Parts at up to 400 V stand under the steel cover of a power supply, and this piece insulates the cover from them; 200,000 a year, in air up to about 60 °C. From the point on the case's left bottom edge 6.8 mm behind its front corner (x right, y back, z up), the cover's wall has its inner face at x 0.8 and its roof comes down to z 37.0, while live parts reach z 35.1 between y 25 and 155. A screw ledge begins at x 77, the cover's wall bends inward below z 7, and two earthing springs at x 14.7 and 32.9, 4.4 wide, dip slightly below the roof back to y 42.6; under them the live parts stay below z 31.

Only 1.9 mm lies between the tallest live part and the roof, so the insulation has to be thin and tough. Flame-retardant polycarbonate film of 0.4 mm leaves 1.5 mm of air as well.

One piece covers both roof and left wall, folded along the corner, so there is no seam where they meet. It runs from y 24 to 157, past the live parts at both ends, stops 0.5 mm short of the ledge, and ends at z 8, above the wall's inward bend.

Over the earthing springs the roof part is cut back to y 44, from x 10.3 to 37.3, so that their ends can move without catching the film; there about 6 mm of air insulates instead. The flat shape has only straight cuts, which suits a steel-rule die, and it is folded warm.

CAD program (OpenSCAD, mm):

```openscad
// Cover liner.

$fn = 96;

HEIGHT = 38.1;
SHEET = 0.8;
MID_Z = 18.5; // the cut under the springs begins here, well below the roof
ROOF_Z = HEIGHT - SHEET;
FLANGE_X = 77;
FIELD_DEPTH = 0.3;
FINGERS_X = [14.7, 32.9];
FINGER_W = 4.4;
BOARD_Z = 8;
LINER = 0.4;
LINER_Y = [24, 157];
ROOF_LINER_Y = 44; // the roof's liner is cut back under the earthing springs

// A box between limits.
module block(x, y, z) {
    translate([min(x), min(y), min(z)])
        cube([abs(x[1] - x[0]), abs(y[1] - y[0]), abs(z[1] - z[0])]);
}

// Sketch plane for x, z; it looks toward -y.
module facing(y) {
    translate([0, y, 0]) rotate([90, 0, 0]) children();
}

// Points on an arc about c, from angle a to angle b.
function arc(c, r, a, b, n = $fn / 4) =
    [for (i = [0 : n]) let (t = a + (b - a) * i / n) c + r * [cos(t), sin(t)]];

// outer faces of the liner
z = ROOF_Z - FIELD_DEPTH;
x = SHEET;
inner_r = 2 * LINER;
outer_r = inner_r + LINER;

module liner() {
    bend = [x + outer_r, z - outer_r];

    difference() {
        facing(LINER_Y[1])
            linear_extrude(LINER_Y[1] - LINER_Y[0])
                polygon(concat(
                    [[x, BOARD_Z]],
                    arc(bend, outer_r, 180, 90),
                    [[FLANGE_X - 0.5, z], [FLANGE_X - 0.5, z - LINER]],
                    arc(bend, inner_r, 90, 180),
                    [[x + LINER, BOARD_Z]]
                ));
        block([FINGERS_X[0] - FINGER_W, FINGERS_X[1] + FINGER_W], [0, ROOF_LINER_Y], [MID_Z, HEIGHT]);
    }
}

liner();
```
